An air hose and a cable must get from a fixed cage to a gripper that turns below it. Design the arm that holds their clip.

Datum: the turning axis, level with the cage's underside. The cage's rear bar has its back face 90 mm behind the axis and reaches 135 mm to the right. A T-slot for M8 nuts runs along it, 22.5 mm up.

The clip sits behind the arm, centred 90 mm to the right. It is 30 mm long and 35 mm high, with its underside 119 mm down. Its two M4 x 20 screws pass 14 mm of clip, 7 mm either side of its centre and 27 mm above its underside.

Turning parts to avoid: corners at a radius of 152 mm, 42 to 50 mm down; a bar at 103 mm, 50 to 95 mm down; and a tray whose top is 122 mm down. The hose pulls with 6 N at most. 20 a year.

Everything it touches lies in one plane, so a flat C-shaped plate will do. It is laser cut from 6 mm 6061-T6, with 3 mm corner radii where hands and hose pass.

The top arm has two 9 mm holes, 67.5 and 112.5 mm out, so the plate cannot swing on a single screw. The upright starts 135 mm out. With the 90 mm behind the axis that is a radius of 162 mm, 10 mm clear of the turning corners.

Below them the foot comes back in to 75 mm, a radius of 117 mm, which clears the bar by 14 mm. Its underside stays 3 mm above the tray. The foot is tapped M4 for the clip, whose screws reach 6 mm in, the plate's full thickness. Loads are small, so the clearances set the shape.

CAD program (build123d, mm):

```python
"""Hose bracket. It hangs behind the cage and leads hose and cable round the turning plate. It is drawn lying flat: x runs to the right of the rotary axis, y up from the level of the cage's underside, and z forward from the plate's rear face, which hangs 96 mm behind the axis."""

from build123d import *

Z = Vector(0, 0, 1)
GRID = 45
HALF = GRID / 2
CLEAR = {4: 4.5, 5: 5.5, 6: 6.6, 8: 9}  # clearance holes
GRIP = 6  # plates, gussets, panels and lugs under an M8 x 16
MAST_Z = 1610
CAGE_PLATE = 10
CAGE_POST = 220
CAGE_Z = MAST_Z - CAGE_PLATE - CAGE_POST - GRID  # underside of the cage's lower frame
TABLE_T = 20
RING_SINK = 3
RING_W = 15
HUB_T = 10
TURN_T = 8
TURN_Z = CAGE_Z - TABLE_T + RING_SINK - RING_W - HUB_T - TURN_T
NECK_H = 42
TRAY_T = 3
TRAY_SPACER = (4.3, 8, 12)  # bore, outside, high
TRAY_Z = TURN_Z - GRID - NECK_H + TRAY_SPACER[2]
SPIRAL_Z = TRAY_Z + TRAY_T
OUTER_CLIP, OUTER_CLIP_X, OUTER_CLIP_SCREWS = (30, 35, 14), 90, [(x, 27) for x in (-7, 7)]  # long, high, thick
HOSE_BRACKET_X, HOSE_BRACKET_Z = (135, 165), SPIRAL_Z + 3  # its upright stands 10 outside the sweep of the turning plate's corners, its foot over the tray


def cells(*rows):
    """Hole centres on the grid: each row lists its columns."""
    return [(HALF + GRID * i, HALF + GRID * j) for j, row in enumerate(rows) for i in row]


def flat_face(points):
    """A face on XY that looks up, whichever way its corners run."""
    area = sum(a[0] * b[1] - a[1] * b[0] for a, b in zip(points, points[1:] + points[:1]))
    return Face(Wire.make_polygon([(*p, 0) for p in (points if area > 0 else points[::-1])]))


def bore(d, depth, way, *points):
    """Flat-bottomed holes in the part being built, from points on its surface along way."""
    add([Solid.make_cylinder(d / 2, depth, Plane(p, z_dir=way)) for p in points], mode=Mode.SUBTRACT)


HOSE_BRACKET_BOLTS = cells((1, 2))

(inner, outer), (long, high, _) = HOSE_BRACKET_X, OUTER_CLIP
toe, sole, wide = OUTER_CLIP_X - long / 2, HOSE_BRACKET_Z - CAGE_Z, outer - inner
with BuildPart() as bracket:
    with BuildSketch() as outline:
        add(flat_face([(GRID, 0), (inner, 0), (inner, sole + high), (toe, sole + high), (toe, sole), (inner, sole), (outer, sole + wide), (outer, GRID), (GRID, GRID)]))
        fillet(outline.vertices(), GRIP / 2)
    extrude(amount=GRIP)
    bore(CLEAR[8], GRIP, Z, *[(*p, 0) for p in HOSE_BRACKET_BOLTS])
    bore(4, GRIP, Z, *[(OUTER_CLIP_X + x, sole + y, 0) for x, y in OUTER_CLIP_SCREWS])

result = bracket.part
```
